This is the low side member of a machine's table frame. It ties two 60 mm square posts together just above the floor, with 1345 mm between their faces, and a lift-off sheet panel stands on it. We need 180 a year.

Take the middle of its length, its outer face and its top as datum. The outer face is flush with the posts. The panel's lower edge has two 8 mm holes, 500 mm each side of the middle and 11 mm in from the outer face. Two steel pins, 6 mm across and 8 mm long, locate it there and must stand 2 mm above the top. The panel weighs about 6 kg. With the panel off, a fitter may step on the sill, so allow 1000 N anywhere along it. The workshop is dry.

The worst case is a foot in the middle: 1000 N on 1345 mm, taken as freely supported, bends the sill with 336 N m. A 60 mm square tube with a 1.5 mm wall has a section modulus of about 6,300 mm³, so the stress is near 53 MPa. That is low for mild steel, and a thicker wall would only add weight.

Sixty millimetres also makes the sill flush with both faces of the posts, with a plain butt joint at each end. The tube is sawn to 1345 mm.

Two 6 mm holes are drilled in a jig through the top wall, at the panel's spacing. The thin wall only places the pins; a small TIG weld on top, without filler, holds them, 6 mm deep in the tube. The panel's holes leave only 1 mm round each pin, so any bead that reaches further is filed flush with the top, or the panel won't seat.

CAD program (CadQuery, mm):

```python
"""Side sill, along x about the middle of the tube; its outer face is y = -30 and its top z = 30."""

import cadquery as cq

LENGTH = 2870
TUBE, TUBE_R = 60, 5
TUBE_WALL = 1.5
SIDE_BAY = (LENGTH - 3 * TUBE) / 2
PANEL_PIN_X = 500
PANEL_PIN_IN = 11
PANEL_PIN = 6

bore = TUBE - 2 * TUBE_WALL
inside = cq.Workplane("XY").box(SIDE_BAY, bore, bore).edges("|X").fillet(TUBE_R - TUBE_WALL)

result = (
    cq.Workplane("XY")
    .box(SIDE_BAY, TUBE, TUBE)
    .edges("|X")
    .fillet(TUBE_R)
    .cut(inside)
    .copyWorkplane(cq.Workplane("XY", origin=(0, 0, TUBE / 2)))
    .pushPoints([(s * PANEL_PIN_X, PANEL_PIN_IN - TUBE / 2) for s in (-1, 1)])
    .hole(PANEL_PIN, TUBE_WALL)
)
```
